Design the folding holder for the bowl under a coconut grater. The bowl is 500 mm across the rim, 460 just below it, and weighs 5 kg full.

Measure sideways from the machine's centreline, and forward and down from the pivots. The pivots are 10.5 mm holes through the 3 mm side walls of the two front legs, outside faces at 173 mm, 593 mm above the floor. The legs are open inside. Their front faces are 14 mm forward at the pivots, and the legs spread 5.3° toward the floor, both sideways and forward.

When raised, the holder rests on two 12 mm pegs, 21 mm forward and 9 down, each with a 1 mm deep seat at 187 mm and its tip at 191.5. The pegs' ends are cut as ramps, which start at 183 mm on the side that the rising holder meets and run out to the tips. It must get past these tips as it swings up and settle in the seats, without ever leaving the holes. Gratings fall 183 mm forward. Released, it hangs down in front of the legs, in a gap 550 mm wide.

Juice, wiping, daily folding. 1,500 a year.

If the holder is itself the spring, it needs no latch. I bend it from one 10 mm rod in S355. The ring is 476 mm inside, so the bowl drops in to its rim, and 496 outside. Its centre lies 279 mm forward, which keeps the rim clear of the legs and puts the falling gratings inside the bowl.

The ends turn inward through the legs and stop at 150 mm. Arms 85 mm long run past the pegs, then flare into the ring. The elbows have a 10 mm inside radius, one rod diameter.

The full bowl gives 25 N × 258 mm = 6.5 N m at each peg, 66 MPa before the hoop's own weight. Fitting spreads each end by 24 mm, which I estimate at 155 MPa, well inside S355.

A 3 mm cross hole, 5 mm from each tip, takes a spring pin inside the leg. It is angled so that the pin lies along the leg when the hoop hangs. The holes are drilled after painting, since paint would close them.

CAD program (CadQuery, mm):

```python
"""Hoop."""

from math import cos, radians, sin
import cadquery as cq

SPLAY = 5.3
ROD_D = 10
PIN_TIP, PIN_L, ARM_L = 150, 22.5, 85
STOP_D = 3
STOP_Y = 155
ELBOW_R, WAIST_R, RING_R = 15, 25, 243
TOE_IN, FLARE, HANG = 5.4, 35, 21
STOP_TURN = 90 - HANG + SPLAY  # with the hoop hanging, the pins lie along the legs: punch above, anvil below
WAIST_Y = (PIN_TIP + PIN_L + ELBOW_R * cos(radians(TOE_IN)) - ARM_L * sin(radians(TOE_IN))
           + WAIST_R * (cos(radians(TOE_IN)) - cos(radians(FLARE))))
FLARE_L = (RING_R * cos(radians(FLARE)) - WAIST_Y) / sin(radians(FLARE))
CHAMFER = 0.5
HOOP_BENDS = [(PIN_L, 90 + TOE_IN, ELBOW_R), (ARM_L, -TOE_IN - FLARE, WAIST_R), (FLARE_L, 90 + FLARE, RING_R)]

# one half of the hoop, from the pin tip to the top of the ring
path = cq.Workplane("XY").moveTo(PIN_TIP, 0)
heading = 0
for straight, turn, radius in HOOP_BENDS:
    chord = 2 * radius * sin(radians(abs(turn) / 2))
    chord_angle = radians(heading + turn / 2)
    path = (
        path.line(straight * cos(radians(heading)), straight * sin(radians(heading)))
        .tangentArcPoint((chord * cos(chord_angle), chord * sin(chord_angle)), relative=True)
    )
    heading += turn

stop_hole = (
    cq.Workplane("XY", origin=(STOP_Y, 0, 0))
    .transformed(rotate=(STOP_TURN, 0, 0))
    .circle(STOP_D / 2)
    .extrude(ROD_D, both=True)
)

half = (
    cq.Workplane("YZ", origin=(PIN_TIP, 0, 0))
    .circle(ROD_D / 2)
    .sweep(path.wire())
    .faces(cq.selectors.NearestToPointSelector((PIN_TIP, 0, 0)))
    .edges()
    .chamfer(CHAMFER)
    .cut(stop_hole)  # H12 for ISO 8752 spring pins, drilled after painting
)

hoop = half.union(half.mirror("YZ"), clean=False)

result = hoop
```
